This is what the angler's hand closes on while winding a reel: the soft outside of a T-shaped handle. It must stay comfortable and secure when wet, for a day at a time, at up to 120 N.

It covers an aluminium core tube, 18 mm outside. Take zero on the core's axis where the stem's axis meets it; the core runs from −57.5 to +25 mm. Caps 24 mm across close both ends. The stem comes in at 80° to the core's axis, leaning toward the + end. It is 16 mm thick from 15 to 17.7 mm out from zero, and tapers to 14 mm further in. Water shouldn't run in along it. The part must not creep round on the core. Salt water, sunscreen and sun; 3,000 a year.

A wet palm wants something soft that doesn't soak up water, so the grip is closed-cell EVA foam. It is ground to shape and glued to the core over its whole 82.5 mm length, which stops it creeping.

The outline is one long arc, from 24.4 mm at the ends to 39.4 mm in the middle. The swell fills the hand, and the ends run level with the caps. Even there the wall is 3.2 mm, enough to grind and bond without tearing.

The hole for the stem is 15.5 mm across, bored at the stem's angle through one side only. It is slightly smaller than the stem's 16 mm collar, so the foam closes on it and keeps most water out. The foam stretches over the core before the stem goes in, so no split or seam is needed.

The part in CadQuery (millimetres):

```python
"""Grip."""

import cadquery as cq

GRIP_TILT = 10
FOAM_FROM, FOAM_TO, FOAM_END_D, FOAM_D, CORE_D, FOAM_HOLE = -57.5, 25, 24.4, 39.4, 18, 15.5

grip = (
    cq.Workplane("XZ")
    .moveTo(FOAM_END_D / 2, FOAM_FROM)
    .threePointArc((FOAM_D / 2, (FOAM_FROM + FOAM_TO) / 2), (FOAM_END_D / 2, FOAM_TO))
    .lineTo(CORE_D / 2, FOAM_TO)
    .lineTo(CORE_D / 2, FOAM_FROM)
    .close()
    .revolve(360, (0, 0), (0, 1))
)

# from the core's axis out along the stem
stem_hole = (
    cq.Workplane("XY")
    .circle(FOAM_HOLE / 2)
    .extrude(25)
    .rotate((0, 0, 0), (0, 1, 0), 90 - GRIP_TILT)
)

result = grip.cut(stem_hole)
```
